This is the moving hook of an HO magnetic coupler, 50,000 a year. It must hook its standard counterpart, pull 1 N, and swing open at least 20° when pushed or when its hinge pin is turned. From the pin's axis, x forward: the 0.8 mm pin, knurled where it sits in the hook, must be tight there; the coupler head is 3.3 mm high, with a slot 1.7 mm high whose back is 1.45 mm away; its two stop faces lie 42° and 85° to the right of forward, seen from above, 1.5 to 2.2 mm out. On that same side a 1 mm coil spring, 2.7 mm off the axis, pushes forward from a seat at x −1 and shuts the hook; it is 3.9 mm long when free. The hook must turn without pinching, as the spring is very weak.

Low friction matters most with so weak a spring, so the hook is moulded in acetal, between two plates.

Its hub is 2.3 mm across and 1.45 mm thick, which leaves 0.25 mm in the slot. The bore is 0.79 mm, and countersunk on top to lead in the 0.8 mm pin. Moulding can vary the bore by more than that 0.01 mm, so it is the pin's knurl that grips.

Outside the slot the hook takes the head's full 3.3 mm height, so it still overlaps a counterpart that rides higher or lower. A slanted face behind its lip does the pulling.

A heel spans 18°, from 42° to 60°. It rests on the first stop when shut and reaches the second after 85 − 60 = 25°. The spring's seat is at x 2.1, which compresses the coil from 3.9 to 3.1 mm when shut, so it always pushes. A small tapered pip keeps the coil in place.

CAD program (CadQuery, mm):

```python
"""Knuckle. Its origin lies on the trip pin. The slanted face behind its lip pulls the next coupler."""

from math import cos, radians, sin
import cadquery as cq

PLAY = 0.1
RUN = 0.25
LEAD_IN = 0.3
POCKET_H = 1.7
SHANK_T = POCKET_H - RUN
HEAD_H = 3.3
HUB_D, HEEL_R, HEEL_ANGLES = 2.3, (1.7, 2.3), (-42, -60)
COIL_D = 1
COIL_Y = -2.7
COIL_X = (-1, 2.1)
PIP_D = 0.7
PIP_L = 0.5
TRIP_D = 0.8
TRIP_TIGHT = 0.01


def polar(r, angle):
    return r * cos(radians(angle)), r * sin(radians(angle))


hook = (
    cq.Workplane("XY")
    .polyline([
        polar(HEEL_R[0], HEEL_ANGLES[0]), polar(2.2, HEEL_ANGLES[0]), (2.7, -1.45), (3.4, -1.05), (3.5, -0.6), (2.9, 0.6), (3.05, 0.9),
        (3.55, 0.85), (4.4, -0.6), (4.3, -1.3), (3.3, -2.3), (COIL_X[1], -2.3), (COIL_X[1], -2.05), polar(HEEL_R[1], HEEL_ANGLES[1]), polar(HEEL_R[0], HEEL_ANGLES[1]),
    ])
    .close()
    .extrude(HEAD_H / 2, both=True)
)
hook = hook.edges("|Z").edges(cq.selectors.BoxSelector((COIL_X[1] + PLAY, -3, -1), (5, 0, 1))).fillet(0.5)
hook = hook.edges("|Z").edges(cq.selectors.BoxSelector((COIL_X[1] + PLAY, 0, -1), (5, 2, 1))).fillet(0.2)

hub = cq.Workplane("XY").circle(HUB_D / 2).extrude(SHANK_T / 2, both=True)
shank = (
    cq.Workplane("XY")
    .polyline([(0.9, 0), (2.4, -1.5), polar(HEEL_R[1], HEEL_ANGLES[1]), (0, -0.9)])
    .close()
    .extrude(SHANK_T / 2, both=True)
)
# seat for the spring
seat = (
    cq.Workplane("XY", origin=(COIL_X[1], COIL_Y - COIL_D / 2, 0))
    .rect(0.8, COIL_D, centered=False)
    .extrude(SHANK_T / 2, both=True)
)
pip = cq.Workplane("ZY", origin=(COIL_X[1], COIL_Y, 0)).circle(PIP_D / 2).extrude(PIP_L, taper=15)

knuckle = (
    hook.union(hub)
    .union(shank)
    .union(seat)
    .union(pip)
    .copyWorkplane(cq.Workplane("XY", origin=(0, 0, SHANK_T / 2)))
    .cskHole(TRIP_D - TRIP_TIGHT, TRIP_D + LEAD_IN, 82)
)

result = knuckle
```
